Each of a robot arm's three larger joints needs one: six a year.

- Job: fastens the joint's turning output to the next link, a printed plastic shell, and keeps rain out of the seam.
- Datum: seam plane; depths into the link, mm.
- Inside: the output is a metal sleeve of 74 diameter from 0.5 to 19.5 deep, with four radial M3 threads at 14.5 deep, 90° apart.
- Outside, from 10.3 to 22 deep: the shell's socket, 79.4 bore, with a 7 mm hole through the shell in line with each of the four threads, for screw and key. The link must come off the joint again with ordinary tools.
- Outside, from the seam to 10 deep: the skirt of the neighbouring link's ring, 80.0 bore, which turns round this piece at up to 36°/s.
- Torque 54 N·m peak; arm weight tilts it with 23 N·m.
- Outdoor use, with grit.

Threads and repeated loosening would ruin a plastic shell, so this is a metal liner that stays in it. It is turned from 6061-T6 tube and bonded in for good. The joint's screws then clamp metal to metal.

The outside is 79.2 mm, which leaves 0.1 mm of glue a side. Over nearly 12 mm of length, 54 N·m shears the bond at 0.5 MPa. The bore has 0.02 mm a side on the output sleeve, and a 3 mm lip at the bottom stops it at 19.5 mm.

Four countersunk holes take M3 screws, flush with the outside. At the peak each carries 54 N·m / 37 mm / 4 = 365 N.

For the rain, a groove 2 mm wide lies 8 mm deep, under the skirt. Its floor leaves 1.25 mm to the skirt, so a 1.5 mm O-ring is squeezed by 17 %. There is still 1.7 mm of wall under the groove.

The part in FreeCAD (millimetres):

```python
"""Large output collar."""

import FreeCAD as App
import Part
from FreeCAD import Vector

SLIDE_FIT = 0.02
COLLAR_T = 2.6
SKIRT_GAP, SEAL_CORD, SEAL_SQUEEZE, SEAL_Z, SEAL_GROOVE_W = 0.4, 1.5, 0.25, -8, 2  # a greased O-ring shuts the mouth of each ring's skirt
LARGE_D = 74
OUTPUT_BACK = -19.5
OUTPUT_SCREW_Z = -14.5
CLEAR = {2: 2.4, 2.5: 2.9, 3: 3.4, 4: 4.5, 5: 5.5, 6: 6.6, 8: 9, 10: 11}
FACE_X = App.Rotation(Vector(0, 1, 0), 90)


def radial(radius, z):
    """Four places round the z axis that face outward."""
    return [App.Placement(Vector(0, 0, 0), App.Rotation(Vector(0, 0, 1), 45 + k * 90))
            * App.Placement(Vector(radius, 0, z), FACE_X) for k in range(4)]


def turned(*points):
    """Radius and height of a turned piece."""
    corners = [Vector(x, 0, z) for x, z in points]
    face = Part.Face(Part.makePolygon(corners + corners[:1]))
    return face.revolve(Vector(0, 0, 0), Vector(0, 0, 1), 360)


def countersink(shape, places, d, depth):
    sunk = 1.12 * d
    hole = turned((0, 0.5), (sunk + 0.5, 0.5), (CLEAR[d] / 2, CLEAR[d] / 2 - sunk), (CLEAR[d] / 2, -depth), (0, -depth))
    return shape.cut([hole.transformed(place.toMatrix()) for place in places])


COLLAR_Z = (OUTPUT_BACK - 2.5, -0.25)


def output_collar(d):
    """Holds an actuator's output in the next link."""
    r, bore, (low, high) = d / 2 + COLLAR_T, d / 2 + SLIDE_FIT, COLLAR_Z
    floor, near, far = r + SKIRT_GAP - SEAL_CORD + SEAL_SQUEEZE, SEAL_Z - SEAL_GROOVE_W / 2, SEAL_Z + SEAL_GROOVE_W / 2
    collar = turned((bore - 3, low), (r - 0.4, low), (r, low + 0.4), (r, near), (floor, near), (floor, far), (r, far), (r, high - 0.3), (r - 0.3, high), (bore + 0.5, high), (bore, high - 0.5),
                    (bore, OUTPUT_BACK), (bore - 3, OUTPUT_BACK))
    return countersink(collar, radial(r, OUTPUT_SCREW_Z), 3, 4)


result = output_collar(LARGE_D)
Part.show(result)
```
